- Where it works: the ankle of a walking exoskeleton, on a 20 mm shaft, between the inner rings of two tapered roller bearings (20 × 42 mm) mounted back to back.
- Datum: the shaft's axis and the inward face of one inner ring. The ring's face reaches out to 27 mm diameter, and the roller cages turn beyond that.
- The outer rings are held 4 mm apart by a spacer of their own.
- A locknut, M17 × 1, is drawn tight against the outer bearing and clamps both inner rings through this part.
- The joint must have no play, as the weight of pilot and machine tips it with 114 N m. Bearings and housings vary, so the preload has to be set for each ankle.
- Greased and sealed.
- Two a year.

With the nut drawn tight, the length of this ring alone sets the preload: a shorter ring brings the inner rings closer and loads the rollers more. So the length has to be fitted to each pair of bearings.

I turn the ring long from 42CrMo4 and grind one face at assembly, down to about 4 mm, the distance between the outer rings. A bearing may be 0.2 mm wider over both rings, and its inner ring 0.12 mm narrower, so a pair can ask for up to 4 + 2 × 0.32 = 4.64 mm. A ring turned to 4 mm would have nothing left to grind and be up to 0.64 mm too short, so I turn it 4.7 mm long, with 0.7 mm of stock. Steel suits a part that is clamped hard between bearing rings and must keep its length.

The bore is 20.1 mm, which slides over the 20 mm shaft. The outside is 25 mm, inside the 27 mm face of the bearing ring and so clear of the cages. That leaves a section of about 174 mm² to carry the clamping force, and at most 131 mm² on each face, between the chamfers. Chamfers of 0.3 mm at both ends keep burrs off the bearing faces. A deeper one at the ground end, 1 mm with the stock of 0.7 mm, would leave 0.3 mm on a ring ground to 4 mm. But a ring left at 4.64 mm would keep 0.94 mm, and only about 40 mm² of face. So this end too is turned with 0.3 mm, and its edges are broken again to 0.3 mm after grinding.

The model, in CadQuery:

```python
"""Cone spacer."""

import cadquery as cq

PIVOT_BEARING = (20, 42, 12)
ANKLE_BEARING, ANKLE_SPACER = PIVOT_BEARING, 4  # two, back to back; the spacers leave each cage 2 mm


def spacer_ring(d, bore, z0, z1, stock):
    """A ring with stock on its upper face, which is ground away at assembly."""
    c = 0.3
    return (
        cq.Workplane("XY", origin=(0, 0, z0))
        .circle(d / 2)
        .circle(bore / 2)
        .extrude(z1 + stock - z0)
        .faces("<Z").edges().chamfer(c)
        .faces(">Z").edges().chamfer(c + stock)
    )


def make_cone_spacer(stock=0):
    """Ground to suit, it sets the preload with the locknut drawn tight. Without stock it is drawn as ground, 4 mm long; it is turned with a stock of 0.7, and its edges are broken again after grinding."""
    return spacer_ring(25, ANKLE_BEARING[0] + 0.1, 0, ANKLE_SPACER + stock, 0)  # the stock goes into the length, so that it doesn't deepen the chamfer


result = make_cone_spacer(0.7)  # as turned
```
